Each leg of a walking frame slides in a wider tube that sets its height. That tube's open mouth needs a collar, to steady the leg and cover the cut edge.

The outer tube is 28.6 mm outside and 25.8 mm inside. It has two 3.2 mm holes opposite each other, 9 mm below the mouth, for the collar's use. The leg is anodised, 25.4 mm across, and slides through whenever the height is changed. At the lowest setting, a brace on the leg starts 13 mm above the mouth.

Leg and mouth press on each other sideways with up to 140 N. Road grit and water are normal. The collar goes on by hand, without tools, and has to stay on when the tube is pulled down. 200,000 a year.

At this number a one-piece moulding that snaps on is the cheapest to fit. Acetal slides well on anodised aluminium and hardly swells in water.

The collar reaches 15 mm down over the tube. Two round pips stand 0.4 mm into the tube's holes and hold it. The seat has 0.15 mm of play at the mouth and opens slightly downward, so the collar starts easily and leaves its core.

A 2 mm lip covers the cut edge, well inside the 13 mm below the brace. It is bored 25.55 mm, 0.25 mm less than the tube, so that the leg bears on the lip first. The seat's play lets the collar shift 0.075 mm. A lip bored 25.7 mm would stand in by only 0.05 mm a side, and the leg would rub on the tube's edge. This one stands in by 0.125 mm, so it stays 0.05 mm proud of the edge, with 0.15 mm of play left round the leg. Twelve scallops part it into pads. They bare the inner 0.8 mm of the cut edge, but at the foot of a gap 1 mm wide, where no finger reaches. About half of the lip remains, so 140 N on some 24 mm² gives 5 to 6 MPa.

Outside it is 33.5 mm across at the bottom, narrows with 1° of draft, and has rounded edges.

The model, in OpenSCAD:

```openscad
// Collar.

$fn = 96;

FRAME_D = 25.4;
EXTENSION_D = 28.6;
PLAY = 0.15;  // round the leg; with SNUG it stays below the tube's own 0.4, so that the leg bears on the lip, not on the tube's edge
SNUG = 0.15;
PIP_AT = 9;
PIP_H = 0.4;
PIP_R = 2.5;
DRAFT = 1;
CAP_D = 33.5;
CAP_RIM = 0.8;
COLLAR_H = 17;
COLLAR_LIP = 2;

eps = 0.01;

function arc(x, y, r, from, to, steps = 24) = [
    for (i = [0 : steps])
        let (a = from + (to - from) * i / steps)
            [x + r * cos(a), y + r * sin(a)]
];

// The room for a tube's end, from z = 0 down, with two pips that snap into the tube's holes
module socket(d, depth) {
    difference() {
        translate([0, 0, -depth - eps])
            cylinder(
                h = depth + eps,
                r1 = (d + SNUG) / 2 + (depth + eps) * tan(0.6),
                r2 = (d + SNUG) / 2
            );
        for (s = [-1, 1])
            translate([0, s * (d / 2 - PIP_H + PIP_R), -PIP_AT])
                sphere(r = PIP_R);
    }
}

// The drafted body, with its top edge and its rim rounded
module body(height, taper, edge) {
    rim_x = CAP_D / 2 - CAP_RIM * tan(taper) - CAP_RIM / cos(taper);
    edge_x = CAP_D / 2 - (height - edge) * tan(taper) - edge / cos(taper);
    rotate_extrude()
        polygon(concat(
            [[0, 0]],
            arc(rim_x, CAP_RIM, CAP_RIM, -90, taper),
            arc(edge_x, height - edge, edge, taper, 90),
            [[0, height]]
        ));
}

// A ring over a tube's end, which lies on z = 0; its lip bears on the leg inside.
module cap(d, height, lip, taper, edge) {
    difference() {
        translate([0, 0, lip - height])
            body(height, taper, edge);
        socket(d, height - lip);
        translate([0, 0, -eps])
            cylinder(h = lip + 2 * eps, d = FRAME_D + PLAY);
    }
}

// scallops part the lip into pads
module scallops() {
    for (i = [0 : 11])
        rotate([0, 0, i * 30])
            translate([FRAME_D / 2 - 1, 0, -eps])
                cylinder(h = COLLAR_LIP + 2 * eps, r = 2);
}

difference() {
    cap(EXTENSION_D, COLLAR_H, COLLAR_LIP, DRAFT, 1);
    scallops();
}
```
